Each drawer of a bench slide stainer runs between two upright walls, which also support the bath basin. This wall stands left of both drawers. Millimetres: x 0 is its drawer-side face, drawer toward +x; y from the machine's front, z from the bench.

- Floor, top z 36: M4 threads at x −15, y 70/460.
- Front panel, back y 12: M4 threads at x −15, z 80/240.
- Drawer slide on x 0: M4 screws at y 94/314, z 61.
- Basin, underside z 84.5, y 196 to 492: 24 x 7.5 N of baths plus 33 N of water, over four walls.

At one drawer only:
- Drip pan, underside z 106.5, y 55.5 to 194.5: 53 N over two walls; M4 screw from behind at x −15, z 145.
- Drawer sensor on x 0: M3 at y 186, z 92; its 8 x 5 plug passes at y 146.
- A 25 mm square manifold, lowered with the basin, crosses at y 417, z 70.5.

400 a year.

Laser-cut and bent 2 mm DC01 steel, powder coated, lets the wall's own outline do the supporting. Its top edge is stepped: the basin rests at z 84.5 and the drip pan at z 106.5, with no brackets. In front of the pan a post rises to z 260, past the front panel's upper screw.

The flanges for floor, front panel and pan are 24 mm wide and all turn away from the drawer, so the slide has a flat face.

The manifold arrives from above with the basin, so its notch is open at the top. At 28 mm wide it leaves 1.5 mm on each side, with 1 mm below. A 14 mm hole passes the sensor's plug.

The pan's M4 screw would have under three turns of thread in 2 mm sheet, so it goes into a press-in nut, and so does the sensor's M3 screw. Only one drawer uses the pan tab, the notch and the sensor holes. Cutting them in every wall keeps one pattern for all 400.

The model, in FreeCAD:

```python
"""Left slide wall."""

import math
import FreeCAD as App
import Part
from FreeCAD import Vector

X, Y, Z = Vector(1, 0, 0), Vector(0, 1, 0), Vector(0, 0, 1)
PANEL = 12
STEEL, THIN = 2, 1.5  # sheet thicknesses; each bend has an inner radius of one thickness
BASE_Z, LIP = 36, 24  # top of the base, width of screwed flanges
ROW_PITCH = 146
ROWS = [125 + k * ROW_PITCH for k in range(3)]
DECK_Z = 113
DECK_HALF = 71
PAN_Y = (ROWS[0] - 69.5, ROWS[0] + 69.5)
PAN_TOP = 132
GRID_T = 5
PAN_Z = DECK_Z - GRID_T - THIN
RUNNER_Y = 34
RUNNER_Z = 61
DRAWER_SENSOR_Y = 180
BASIN_Y = (ROWS[0] + DECK_HALF, 492)
BASIN_Z = 84.5
MANIFOLD = 25
SEAL_T = 1.5
WATER_Z = BASIN_Z - SEAL_T - MANIFOLD / 2
SENSOR_HOLE = (146, 92)

FLANGE_Z, POST_Y = BASE_Z + STEEL, PANEL + STEEL
# diameter, length, way of the head, seats of the heads
SCREWS = {
    "slide walls": (4, 6, Z, [Vector(-15, y, FLANGE_Z) for y in (70, 460)]),
    "pan": (4, 6, Y, [Vector(-15, PAN_Y[0] + THIN, PAN_TOP + 13)]),
    "drawer sensors": (3, 10, X, [Vector(4.8, DRAWER_SENSOR_Y + 6, SENSOR_HOLE[1])]),
    "posts": (4, 8, Y, [Vector(-15, POST_Y, z) for z in (80, 240)]),
    "runners": (4, 5, -X, [Vector(-STEEL, RUNNER_Y + y, RUNNER_Z) for y in (60, 280)]),
}
CLINCH = {3: 4.2, 4: 5.4}  # shank
CLEARANCE = {3: 3.4, 4: 4.5}


def flange(corner, along, back, out, long, t=STEEL):
    """A square bend and its leg. The outer corner runs from corner by along; the sheet lies toward back, the leg stands long toward out."""
    r = t

    def at(u, v):
        return corner + back * u + out * v

    def bend(radius):
        mid = r + t - radius * math.sqrt(0.5)
        return Part.Arc(at(r + t, r + t - radius), at(mid, mid), at(r + t - radius, r + t)).toShape()

    section = Part.Wire([
        bend(r + t),
        Part.makeLine(at(0, r + t), at(0, long)),
        Part.makeLine(at(0, long), at(t, long)),
        Part.makeLine(at(t, long), at(t, r + t)),
        bend(r),
        Part.makeLine(at(r + t, t), at(r + t, 0)),
    ])
    return Part.Face(section).extrude(along)


def holes(keys, diameters, extra=0):
    tools = []
    for key in keys:
        d, length, way, points = SCREWS[key]
        tools += [Part.makeCylinder(diameters[d] / 2, length + extra, p, -way) for p in points]
    return tools


low, post = FLANGE_Z + STEEL, PAN_Y[0] - 2 * STEEL

outline = [(POST_Y + STEEL, low), (BASIN_Y[1] - 8, low), (BASIN_Y[1] - 8, BASIN_Z), (BASIN_Y[0] - 1, BASIN_Z),
           (BASIN_Y[0] - 1, PAN_Z), (post, PAN_Z), (post, 260), (POST_Y + STEEL, 260)]
points = [Vector(0, y, z) for y, z in outline]
wall = Part.Face(Part.makePolygon(points + points[:1])).extrude(X * -STEEL)

rounded = [Vector(-STEEL / 2, *outline[k]) for k in (2, 4, 6)]
wall = wall.makeFillet(3, [e for e in wall.Edges if any(e.CenterOfMass.distanceToPoint(p) < 0.01 for p in rounded)])

notch_z = WATER_Z - MANIFOLD / 2 - 1
notch = Part.makeBox(STEEL, MANIFOLD + 3, BASIN_Z - notch_z, Vector(-STEEL, ROWS[2] - (MANIFOLD + 3) / 2, notch_z))
wall = wall.cut(notch)

wall = wall.multiFuse([
    flange(Vector(0, 40, BASE_Z), Y * 440, Z, -X, LIP),
    flange(Vector(0, PANEL, 50), Z * 205, Y, -X, LIP),
    flange(Vector(0, PAN_Y[0], PAN_TOP), Z * 26, -Y, -X, LIP),
]).removeSplitter()

tools = [Part.makeCylinder(14 / 2, STEEL, Vector(0, *SENSOR_HOLE), -X)]
tools += holes(["slide walls", "posts", "runners"], CLEARANCE, 1)
tools += holes(["drawer sensors", "pan"], CLINCH)
for tool in tools:
    wall = wall.cut(tool)

result = wall.removeSplitter()
Part.show(result)
```
